We need the left skin of a streamlined pylon in a 50 m/s wind tunnel. Zero is the pylon's tilt axis, y runs aft from the shaft, and x out from the centre plane.

It covers z = −58 to 559. Inside are:
- a 120 mm square column
- a trunnion flange, 86 across, reaching x = 77, with a 52 mm boss passing out through the skin at the axis
- a 128 mm motor centred on y = 148.

An encoder limits you to x = 100 near the axis.

The skin fastens with M4 to a nose bar (front face y = −203, threads at x = 7) and a tail bar (y = 431, x = 23, flank sloping in at 15°). Both have nine threads, 66 apart from z = −3. Ribs at z = −54, 195, 459 and 553 will be cut to your curve. The lowest runs the whole length, the middle two only from y = −179 to −60, and the top one only aft of y = 280.

Suction reaches 1.5 kPa. One a year.

I keep every curve upright, so the panel bends one way only and flat sheet will do. It is 5052-H32, 1.5 thick, cut flat at about 724 x 617 with all its holes, then rolled, folded at the tail corner over a 25 mm round bar, and painted.

From a short flat at the nose the line runs through radii of 38, 150 and 700 to its widest point, about 83 from centre. It then closes on a long 1560 radius to a straight 40 mm flank at the tail bar and a 14 mm corner. That clears the trunnion flange by about 3 and the motor's round body by 11.

A slot 56 wide, open at the lower edge, leaves 2 round the boss.

Thin sheet needs support against suction, so 4.5 holes follow both bars at 66 pitch, and nine more meet the ribs. The tight radii sit next to the bars, where the screws hold them in line but can't form them: this sheet springs back from any bend wider than about 270 radius. So the 38, 150 and 14 must be bent in beforehand, and only the two long radii can be left for the screws to pull true.

CAD program (build123d, mm):

```python
"""Left pylon panel."""

import math
from bisect import bisect
from functools import cache
from build123d import *

COLUMN_W = 120
COLUMN_Z = -50
FOOT_RIB_T = 8
POD_SEAM = 0.3
PYLON_NOSE, PYLON_FLAT, PYLON_T, PYLON_TOP = -204, 14, 1.5, 559
PYLON_ARCS = [(38, 57, 3), (150, 22, 3), (700, 11, 3), (1560, 15, 40), (14, 75, None)]
PYLON_Z = COLUMN_Z - FOOT_RIB_T
SEAM_SCREWS_Z, SEAM_SCREW_X = [-3 + 66 * k for k in range(9)], 7
RIBS_Z = (195, 459)
RIB_SCREWS_Y = (-167, -93)
FOOT_SCREWS_Y = (-93, 150, 330)
HEAD_SCREWS_Y = (310, 390)
HEAD_SCREW_Z = 553
BOSS_SLOT = 56
METRIC = {3: (0.5, 3.4, 5.5, 2.5, 5.5), 4: (0.7, 4.5, 7, 3, 7), 5: (0.8, 5.5, 8.5, 4, 8), 6: (1, 6.6, 10, 5, 10), 8: (1.25, 9, 13, 6, 13),
          10: (1.5, 11, 16, 8, 16), 12: (1.75, 13.5, 18, 10, 18), 14: (2, 15.5, 21, 12, 21), 16: (2, 17.5, 24, 14, 24)}
DOWN = (Align.CENTER, Align.CENTER, Align.MAX)
X, Y, Z = Vector(1, 0, 0), Vector(0, 1, 0), Vector(0, 0, 1)


def aim(origin, z_dir, x_dir=None):
    return Location(Plane(origin, x_dir=x_dir, z_dir=z_dir))


def drilled(d, depth):
    Cylinder(d / 2, depth, align=DOWN, mode=Mode.SUBTRACT)


def pylon_line(out=0.0):
    """Corners of a panel's line, so far outside its middle: (point, heading, girth), alternately starting a straight and an arc."""
    point, heading, girth = Vector(POD_SEAM, PYLON_NOSE), 0.0, 0.0
    found, straight = [(point, heading, girth)], PYLON_FLAT - POD_SEAM
    for radius, angle, after in [*PYLON_ARCS, (0, 0, 0)]:
        straight = point.X - POD_SEAM if straight is None else straight
        point, girth = point + X.rotate(Axis.Z, heading) * straight, girth + straight
        found.append((point, heading, girth))
        if radius:
            point += (Y.rotate(Axis.Z, heading) - Y.rotate(Axis.Z, heading + angle)) * radius
            heading, girth, straight = heading + angle, girth + radius * math.radians(angle), after
            found.append((point, heading, girth))
    return [(p - Y.rotate(Axis.Z, h) * out, h, g) for p, h, g in found]


def pylon_point(girth, out=0.0):
    """The point so far round from the nose, and the outward direction there."""
    line = pylon_line()
    k = min(bisect([g for _, _, g in line], girth), len(line) - 1) - 1
    (point, heading, start), (_, end_heading, end) = line[k], line[k + 1]
    turned = heading + (end_heading - heading) * (girth - start) / (end - start)
    if k % 2:
        point = point + (Y.rotate(Axis.Z, heading) - Y.rotate(Axis.Z, turned)) * PYLON_ARCS[k // 2][0]
    else:
        point = point + X.rotate(Axis.Z, heading) * (girth - start)
    outward = -Y.rotate(Axis.Z, turned)
    return point + outward * out, outward


@cache
def girth_at(y):
    low, high = 0.0, pylon_line()[-1][2]
    while high - low > 1e-4:
        middle = (low + high) / 2
        low, high = (middle, high) if pylon_point(middle)[0].Y < y else (low, middle)
    return low


def pylon_edges(out):
    line = pylon_line(out)
    return [Edge.make_tangent_arc(a, X.rotate(Axis.Z, h), b) if k % 2 else Edge.make_line(a, b) for k, ((a, h, _), (b, _, _)) in enumerate(zip(line, line[1:]))]


TAIL_GIRTH = (pylon_line()[8][2] + pylon_line()[9][2]) / 2
PANEL_SCREWS = [*((g, z) for g in (SEAM_SCREW_X - POD_SEAM, TAIL_GIRTH) for z in SEAM_SCREWS_Z),
                *((girth_at(y), z) for y in RIB_SCREWS_Y for z in RIBS_Z), *((girth_at(y), PYLON_Z + FOOT_RIB_T / 2) for y in FOOT_SCREWS_Y),
                *((girth_at(y), HEAD_SCREW_Z) for y in HEAD_SCREWS_Y)]


def on_pylon(girth, z, out, side=1):
    point, outward = pylon_point(girth, out)
    return aim((side * point.X, point.Y, z), (side * outward.X, outward.Y, 0))


def make_right_panel():
    outer, inner = pylon_edges(PYLON_T / 2), pylon_edges(-PYLON_T / 2)
    with BuildPart() as panel:
        wall = Face(Wire([*outer, *inner, Edge.make_line(outer[0] @ 0, inner[0] @ 0), Edge.make_line(outer[-1] @ 1, inner[-1] @ 1)]))
        extrude(Pos(0, 0, PYLON_Z) * wall, PYLON_TOP - PYLON_Z, dir=Z)
        with BuildSketch(Plane.YZ):  # slot round the trunnion
            with Locations((0, PYLON_Z)):
                SlotCenterToCenter(-2 * PYLON_Z, BOSS_SLOT, rotation=90)
        extrude(amount=COLUMN_W, mode=Mode.SUBTRACT)
        with Locations(*[on_pylon(g, z, 2) for g, z in PANEL_SCREWS]):
            drilled(METRIC[4][1], 4)
    return panel.part


result = mirror(make_right_panel(), Plane.YZ)
```
